- Cross member of a framed kitchen door, the same at top and bottom.
- Four per cabinet, so 1200 a year.
- It joins two stiles, 70 mm wide and 20 mm thick, whose inner edges are 405.5 mm apart. Along each inner edge runs a groove, 6.35 mm wide and 12 mm deep, starting 8 mm behind the door's front.
- It also holds the end of a loose pine panel. The panel's edge is 6 mm thick, starts 8 mm behind the door's front and enters by 11.5 mm.
- The door hangs from one stile. Its own weight and 50 N on the handle twist each joint there with about 14 N m.
- Steam and dry heating alternate.

At 1200 a year, this is the piece where a simple joint pays most. The stiles already have a groove, so I let a stub tenon fill it instead of cutting a separate mortise.

The rail is pine, 20 mm thick and 70 mm wide, with its grain lengthwise so that the door's width between the stiles stays put. Each tenon is 6.15 mm thick, 0.2 mm less than the groove, and 11.5 mm long, so the shoulders close before it bottoms.

The inner edge has the same 6.35 x 12 mm groove for the panel, run straight through the tenons. That leaves them 58 mm wide. Glued on both faces, 58 x 11.5 mm each, a tenon sees about 1 MPa at its corners under 14 N m. The loose panel gives no help, so the glue must carry all of it.

The outer front edge is rounded to 2 mm. The ends stay square to meet the stiles tightly.

CAD program (CadQuery, mm):

```python
"""Door rail."""

import cadquery as cq

WIDTH = 1200
BOARD = 20  # thickness of the door's frame
STILE_W = 50
SIDE_GAP = 3
OPENING = WIDTH - 2 * STILE_W
FIT = 0.2
END_PLAY = 0.5
GROOVE_W = 6.35
DOOR_W = (OPENING - 3 * SIDE_GAP) / 2
DOOR_FRAME = 70
DOOR_R = 2
DOOR_LIP = 8
TENON = 12
LIGHT_W = DOOR_W - 2 * DOOR_FRAME
TENON_T = GROOVE_W - FIT

rail = (
    cq.Workplane("XY", origin=(0, 0, -BOARD))
    .box(LIGHT_W, DOOR_FRAME, BOARD, centered=(True, False, False))
    .edges(">Z and <Y")
    .fillet(DOOR_R)
)

tenons = cq.Workplane("XY", origin=(0, 0, -DOOR_LIP - TENON_T)).box(
    LIGHT_W + 2 * (TENON - END_PLAY), DOOR_FRAME, TENON_T, centered=(True, False, False)
)

groove = cq.Workplane("XY", origin=(0, DOOR_FRAME - TENON, -DOOR_LIP - GROOVE_W)).box(
    DOOR_W, TENON, GROOVE_W, centered=(True, False, False)
)

result = rail.union(tenons).cut(groove)
```
